Carton dust must stay out of the 7 mm slot along the top of a rodless cylinder. This cover lies in a recess 19.3 mm wide and 0.2 deep, over two magnet strips whose centres are 8 mm either side of the slot's middle. With x from the barrel's middle, the barrel ends at ±416.1 mm and the end caps at ±442.1. At x ±426.6 an M4 screw passes through the cover and clamps it; a hook at ±438.6 draws it taut first, and needs 2 mm of adjustment either way. An 88 mm long yoke, drawn centred at x 269, slides along the slot, and the cover runs through it 5 mm higher, in a tunnel 19 mm wide. It must be down again within 41 mm of the yoke's ends. It carries no air pressure but flexes at every pass, 1,200 pieces a year.

A cover that is lifted and laid down on every stroke has to be springy, magnetic and flush with the barrel. That gives full-hard 301 strip, 0.2 mm thick to match the recess.

The 41 mm limit sets the bend. On a radius of 80 the band drops 5 mm in 39.7 mm; at 86 it would need 41.2. The stress at 80 is 193,000 × 0.1/80 = 240 MPa, under the 550 or so that the strip endures.

The width is 18 mm: 0.5 clear of the tunnel at each side, and wide enough to lie on most of both magnet strips.

It is cut from slit strip with dressed edges to 884.0 mm, of which the rise takes up 0.8, and drilled. The 8 mm holes leave the M4 screws 2 mm each way for tensioning, and the 2.5 mm holes near the ends take the hook.

The part in CadQuery (millimetres):

```python
"""Outer band."""

import math
import cadquery as cq

STROKE = 23 * 25.4
DEAD = 150  # end face to the yoke's centre at the end of the stroke
LENGTH = STROKE + 2 * DEAD
POSE = 269  # the yoke's centre from the middle of the barrel
CAP_L = 26
BARREL_L = LENGTH - 2 * CAP_L
BAND_T, BAND_R = 0.2, 80
BAND_L = LENGTH - 1
DRAW_D, DRAW_X = 2.5, 22.5  # a hole at each end, beyond the clamp's screw, for the hook that draws the band taut
OUTER_W = 18
OUTER_RISE = 5  # through the yoke
OUTER_HOLE = 8  # lets the band slide 2 each way round the clamp's screw
CLAMP_X = 10.5
YOKE_L = 88


def swing(rise):
    """Length of the two arcs that take a band up or down by rise."""
    return 2 * BAND_R * math.sin(math.acos(1 - abs(rise) / (2 * BAND_R)))


def band_path(rise):
    """A band's middle line: straight, and sprung by rise where the yoke passes."""
    run = swing(rise)
    left, right = POSE - YOKE_L / 2, POSE + YOKE_L / 2
    return (
        cq.Workplane("XZ")
        .moveTo(-BAND_L / 2, 0)
        .lineTo(left - run, 0)
        .tangentArcPoint((left - run / 2, rise / 2), relative=False)
        .tangentArcPoint((left, rise), relative=False)
        .lineTo(right, rise)
        .tangentArcPoint((right + run / 2, rise / 2), relative=False)
        .tangentArcPoint((right + run, 0), relative=False)
        .lineTo(BAND_L / 2, 0)
    )


INNER_HOLES = [(end * (BARREL_L / 2 + DRAW_X), DRAW_D) for end in (-1, 1)]
OUTER_HOLES = INNER_HOLES + [(end * (BARREL_L / 2 + CLAMP_X), OUTER_HOLE) for end in (-1, 1)]

band = (
    cq.Workplane("YZ", origin=(-BAND_L / 2, 0, 0))
    .rect(OUTER_W, BAND_T)
    .sweep(band_path(OUTER_RISE))
)
for x, d in OUTER_HOLES:
    band = band.cut(cq.Workplane("XY").center(x, 0).circle(d / 2).extrude(BAND_T, both=True))

result = band
```
